Lower leg of a height-adjustable shower chair. It slides over a 22 mm coated tube and is locked to it by a spring button 8 mm across, which points out of one side, 40 mm above that tube's end.

Heights from this part's lower end: the button must be able to lock at 105 mm or lower and at 190 mm or higher, in steps of no more than 30 mm, with at least 75 mm of overlap at the highest. A rubber foot plugs the lower end with a stem 23.1 mm across and 20 mm long, its ribs 24.2 mm; the end stands on a washer 25.4 mm across. A plastic collar with a 25.55 mm bore snaps over the top. Its bead is 3.4 mm wide at the root, centred 7 mm below the top end. It tapers to 2.1 mm wide at the tube's surface and to a crest 24.7 mm across, 6.2 mm below the top end.

A leg may carry 540 N. Soapy water runs through it. 80,000 a year.

Stock 25.4 x 1.2 mm tube fits everything around it: its 23 mm bore clears the 22 mm leg by 1 mm before coating and squeezes the foot's ribs, and its outside matches the washer. It is galvanised DX51D, so the bore has zinc where powder does not reach.

Six 8.5 mm holes at 25 mm pitch, from 85 to 210 mm, cover the range with some to spare. They pass through one wall only, since the button comes out on one side. In bearing, 540 / (8 x 1.2) = 56 MPa. At the lowest hole the leg ends 25 mm above the foot's stem. At the highest, a length of 260 mm leaves 90 mm of overlap.

A turned groove, 3 mm wide and 0.5 mm deep, takes the collar's bead, whose wider root stays outside the tube, and leaves 0.7 mm of wall. The top edge is chamfered 0.4 mm to start the collar.

The part in OpenSCAD (millimetres):

```openscad
// Leg extension.

$fn = 96;

END_CHAMFER = 0.4;
EXTENSION_D = 25.4;
EXTENSION_WALL = 1.2;
EXTENSION_LENGTH = 260;
HOLE_D = 8.5;
HOLE_COUNT = 6;
HOLE_PITCH = 25;
FIRST_HOLE = 85; // from the lower end
// for the collar's bead, from the upper end
GROOVE_D = 24.4;
GROOVE_W = 3;
GROOVE_AT = 7;
HOLES = [for (k = [0 : HOLE_COUNT - 1]) FIRST_HOLE + k * HOLE_PITCH];

module tube() {
    r = EXTENSION_D / 2;
    bore_r = r - EXTENSION_WALL;
    rotate_extrude()
        polygon([
            [bore_r, 0],
            [r, 0],
            [r, EXTENSION_LENGTH - END_CHAMFER],
            [r - END_CHAMFER, EXTENSION_LENGTH],
            [bore_r, EXTENSION_LENGTH]
        ]);
}

module groove() {
    translate([0, 0, EXTENSION_LENGTH - GROOVE_AT - GROOVE_W / 2])
        linear_extrude(GROOVE_W)
            difference() {
                circle(r = EXTENSION_D);
                circle(d = GROOVE_D);
            }
}

// through the -y wall only
module holes() {
    for (z = HOLES)
        translate([0, 0, z])
            rotate([90, 0, 0])
                cylinder(d = HOLE_D, h = EXTENSION_D);
}

difference() {
    tube();
    groove();
    holes();
}
```
